Two plugs in each motor close the bores of small ball valves, so 40,000 are wanted a year. Taking the plug's seating face on the housing as zero, the bore has a 5/16-24 thread down to 12.5 mm, with a recess for an O-ring at its mouth, 8.8 mm across and 2.2 mm deep; the face itself is 14 mm across. The O-ring is 6.1 × 1.6 mm. A 6.35 mm ball sits with its centre 20.6 mm down and may lift no more than 1.5 mm toward the plug. A coil spring, 4.6 mm inside and 5.4 mm outside, pushes the ball down and must stay upright. Oil at up to 172 bar acts from below; outside are weather and wet grass.

The plug does three jobs: it seals, guides the spring and stops the ball. A 4 mm pin on its end passes inside the spring and ends 15.9 mm below the face, which is the seated ball's top less 1.5 mm of lift. The spring rests on the shoulder round the pin.

Under the head a 6.3 mm neck leaves 1.25 mm for the 1.6 mm O-ring, a squeeze of 22%. The thread runs to 10.5 mm. Oil over the 8.8 mm recess pushes with 17.25 MPa × 61 mm² = 1.05 kN, only 34 MPa in the neck, so mild steel will do.

With 40,000 a year, cold heading in C10C wastes less than turning: the pin is extruded, the head and its 3.2 mm hexagon socket are upset, and the neck and thread are rolled. Zinc plating protects it. The head is 11.1 mm across and 2.7 mm high, within the spot face.

The model, in CadQuery:

```python
"""Check plug."""

from math import radians, sqrt, tan
import cadquery as cq

SEAT_CONE = tan(radians(31))
PLUG_HEAD = 11.1
PLUG_HEAD_H = 2.7
PLUG_HEX = 3.2
PLUG_SOCKET = 2.5
PLUG_SEAT = 35.8
PLUG_D = 7.94
PLUG_LEN = 10.5
PLUG_NECK = 6.3
PLUG_GLAND_H = 2.2
BALL_D = 6.35
BALL_LIFT = 1.5
SEAT_APEX = 11.5
PIN_D = 4
BALL_AT = SEAT_APEX + BALL_D / 2 * sqrt(1 + SEAT_CONE ** 2)
PIN_END = BALL_AT + BALL_D / 2 + BALL_LIFT - PLUG_SEAT


def turned(*profile):
    """A solid of revolution about Z from (diameter, z) corners."""
    return (
        cq.Workplane("XZ")
        .polyline([(d / 2, z) for d, z in profile])
        .close()
        .revolve(360, (0, 0), (0, 1))
    )


def plug_profile():
    """The pin guides the spring and limits the ball's lift."""
    return [(0, PIN_END), (PIN_D, PIN_END), (PIN_D, -PLUG_LEN), (PLUG_D - 1.6, -PLUG_LEN), (PLUG_D, 0.8 - PLUG_LEN),
            (PLUG_D, -PLUG_GLAND_H), (PLUG_NECK, -PLUG_GLAND_H), (PLUG_NECK, 0), (PLUG_HEAD, 0), (PLUG_HEAD, PLUG_HEAD_H - 0.3),
            (PLUG_HEAD - 0.6, PLUG_HEAD_H), (0, PLUG_HEAD_H)]


socket = (
    cq.Workplane("XY")
    .workplane(offset=PLUG_HEAD_H)
    .polygon(6, PLUG_HEX, circumscribed=True)
    .extrude(-PLUG_SOCKET)
    .rotate((0, 0, 0), (0, 0, 1), 30)
)
plug = turned(*plug_profile()).cut(socket)

result = plug
```
